This is the working surface of a laboratory hotplate that reaches 340 °C. Flat vessels up to 115 mm across and 15 kg stand on it.

Take the working face as z = 0 on the plate's axis. Seven M4 studs are fixed to the underside, one central and six every 60° on radius 48 mm. Each pulls with 210 N, holding a heat spreader of Ø120 against the cover; 500 W passes through. Round the heater stands a pan, Ø123 outside, with its rim at z −1.6. Spills must run off outside the pan. A loose block carrier also drops over the cover, with a recess of Ø137, 3.5 mm deep, and it may be cold when the plate is hot. A stirring magnet turns 17 mm below the face, and its field has to get through. We need 5,000 a year.

The field rules out magnetic steel, and heat and spills rule out a soft or bare surface, so the cover is austenitic 304, drawn as a shallow cup and enamelled on its face once the studs are on.

It is 0.8 mm thick. With 500 W over the spreader's 0.0113 m², the drop through the steel is 44,000 × 0.0008 / 16, about 2 K.

Ø135 leaves 2 mm inside a cold carrier; the hot plate grows by 17e-6 × 320 × 135 = 0.7 mm of that. The skirt is 5 mm deep, so its edge hangs 3.4 mm below the pan's rim and 5.2 mm outside its wall, and drips fall clear. The inner bend radius of 2.4 mm leaves a flat of Ø128.6, enough for the spreader inside and a 115 mm vessel on top.

CAD program (OpenSCAD, mm):

```openscad
// Plate cover, drawn face down: the working face lies on z = 0 and the skirt rises to z = 5.

$fn = 360;

plate_d = 135;
cover_h = 5;
cover_t = 0.8;
bend_r = 2.4;
bend_steps = 24;

// A round solid on z = 0 with a rounded bottom edge.
module cup(d, height, radius) {
    rotate_extrude()
        polygon(concat(
            [[0, 0]],
            [for (i = [0 : bend_steps])
                let (a = -90 + 90 * i / bend_steps)
                [d / 2 - radius + radius * cos(a), radius + radius * sin(a)]],
            [[d / 2, height], [0, height]]
        ));
}

difference() {
    cup(plate_d, cover_h, bend_r + cover_t);
    translate([0, 0, cover_t])
        cup(plate_d - 2 * cover_t, cover_h, bend_r);
}
```
